Each finger of a robot's parallel claw swings on two links. The inner one is also driven, and is the part wanted here: 20 a year.

Datum: its base pivot, with the claw open. Sizes are given as outward and forward, and the piece must also work turned over.

- Finger pivot at 59.2 outward, 98.6 forward.
- At each pivot a bronze sleeve is pressed into a 12 hole.
- A roller, 12 across and 10 long, runs fore and aft on a straight line 50 inward of the pivot, from 33.4 forward (open) to 33.4 behind (shut). It must turn this part by 67°.
- The plates above and below leave a gap of 45. The roller is carried between two plates of its own, 11 apart, which travel with it and overlap this part.
- The other link lies in the same plane and stays parallel to this one. It is 20 wide, and its pivots are 28 outward of this part's.
- The roller's drive force is up to 375 N along its line.
- When the claw hits the ground, each finger puts 20 Nm of tipping moment on its two links.
- Dirt and rain.

The roller moves in a straight line while the crank turns, so its distance from the pivot varies from 50 at mid-stroke to 60.1 at both ends. A slot that points at the pivot takes up the difference. It is 12.3 wide and leaves 1.15 mm beyond the roller at each end.

The outline is drawn taut round three circles: 10 radius at the pivots and 15 round the slot. The filled triangle between makes the crank stiff in its own plane, where 375 N gives at most 27 Nm.

Thickness is settled by the tipping moment. Just behind the finger pivot's hole the crank is about 25 wide; 10 mm of thickness gives 420 mm³, and 20 Nm makes 48 MPa even if the other link helps with nothing. So it is 10 mm 6061 plate, laser-cut, with the two sleeve holes reamed. That leaves 0.5 on each side between the plates that carry the roller, so it can't be made thicker there. The shape is flat and symmetrical through its thickness, and serves both hands.

The part in build123d (millimetres):

```python
"""Claw crank, as it stands with the claw open. The base pivot is at the origin, halfway through the thickness; +X is outward and -Y is forward."""

from math import acos, asin, atan2, cos, degrees, dist, radians, sin
from build123d import *

LINK_T = 10
LINK_R = 10
PIVOT_X = 85
LINK_L = 115
LINK_OPEN = 31
PAD_SQUEEZE = 0.3
FINGER_IN = 9
PAD_T = 8
CRANK_PIN_X = 35
CRANK_ROLLER = 12
CLAW_SLEEVE_D = 12
LINK_OUT = (LINK_L * sin(radians(LINK_OPEN)), -LINK_L * cos(radians(LINK_OPEN)))
CLAW_SWING = LINK_OPEN + degrees(asin((PIVOT_X - FINGER_IN - PAD_T + PAD_SQUEEZE) / LINK_L))
CRANK_ARM = PIVOT_X - CRANK_PIN_X


def polar(r, angle, about=(0, 0)):
    return about[0] + r * cos(radians(angle)), about[1] + r * sin(radians(angle))


def lobes(circles):
    """A face drawn taut round circles (x, y, r), listed anticlockwise."""
    normals = [degrees(atan2(b[1] - a[1], b[0] - a[0]) - acos((a[2] - b[2]) / dist(a[:2], b[:2]))) for a, b in zip(circles, circles[1:] + circles[:1])]
    edges = []
    for k, (a, b) in enumerate(zip(circles, circles[1:] + circles[:1])):
        turn = (normals[k] - normals[k - 1]) % 360
        edges.append(Edge.make_three_point_arc(*(polar(a[2], normals[k - 1] + turn * f, a) for f in (0, 0.5, 1))))
        edges.append(Edge.make_line(polar(a[2], normals[k], a), polar(b[2], normals[k], b)))
    return Face(Wire(edges))


def bore(points, d, plane=Plane.XY, depth=None):
    """Holes through all, or to a flat floor at depth under the plane."""
    drill = Solid.make_cylinder(d / 2, depth or 2000)
    add([drill.moved(plane.location * Pos(*p, -(depth or 1000))) for p in points], clean=False, mode=Mode.SUBTRACT)


CRANK_WAY = 180 + CLAW_SWING / 2
CRANK_REACH = CRANK_ARM / cos(radians(CLAW_SWING / 2))

with BuildPart() as part:
    with BuildSketch():
        add(lobes([(0, 0, LINK_R), (*polar(CRANK_REACH, CRANK_WAY), 15), (*LINK_OUT, LINK_R)]))
        with Locations(polar((CRANK_ARM + CRANK_REACH) / 2, CRANK_WAY)):
            SlotCenterToCenter(CRANK_REACH - CRANK_ARM + 2, CRANK_ROLLER + 0.3, rotation=CRANK_WAY, mode=Mode.SUBTRACT)
    extrude(amount=LINK_T / 2, both=True)
    bore([(0, 0), LINK_OUT], CLAW_SLEEVE_D)

result = part.part
```
